- Job: hold the outer ring of a rotary stage's crossed roller bearing down in its base.
- Datum: the bearing's upper face, height 0. The outer ring spans 122.5 to 135 mm in diameter. The inner ring, inside 122.5 mm, turns and must not be touched.
- The base's face lies 0.2 mm below the datum and has twelve M4 threads, 11 mm deep, on a 145 mm circle, the first at 15°.
- Around it: a 185 mm bore in the base. Above it: a gear turning at height 6.5 mm. Inside it: a 117 mm spindle.
- Load when the motor stalls: a tilting moment of 31 N m and a lift of 170 N.
- Greased, indoors. 400 a year.

The ring has to press on a stationary band 6.25 mm wide and stay under a turning gear. I turn it from 6061-T6 and drill and countersink it, then anodise it.

The bore is 128 mm. That overlaps the outer ring by 3.5 mm and keeps 2.75 mm radially from the turning inner ring. The outside is 158 mm, enough to surround the screw heads.

At 6 mm thick it leaves 0.5 mm under the gear. Cap heads would hit the gear, so the twelve holes are countersunk and the heads lie flush. Screws 16 mm long then get 9.8 mm of thread.

The underside is flat. Because the bearing stands 0.2 mm proud, the ring meets it before the base, and the screws really squeeze it. A stall adds only 4 x 31 / (12 x 0.145) + 170 / 12 = 85 N to the most loaded screw.

The part in CadQuery (millimetres):

```python
"""Outer clamp ring."""

import cadquery as cq

CLEAR = {2: 2.4, 3: 3.4, 4: 4.5, 6: 6.6}
SUNK = 2.24  # countersunk head, in thread diameters (ISO 10642)
OUTER_SHOULDER = 128
OUTER_OD, OUTER_H, OUTER_PCD = 158, 6, 145
CLAMP_SCREWS = 12

result = (
    cq.Workplane("XY")
    .circle(OUTER_OD / 2)
    .circle(OUTER_SHOULDER / 2)
    .extrude(OUTER_H)
    .faces(">Z")
    .workplane(origin=(0, 0, 0))
    .polarArray(OUTER_PCD / 2, 180 / CLAMP_SCREWS, 360, CLAMP_SCREWS)
    .cskHole(CLEAR[4], SUNK * 4, 90)
)
```
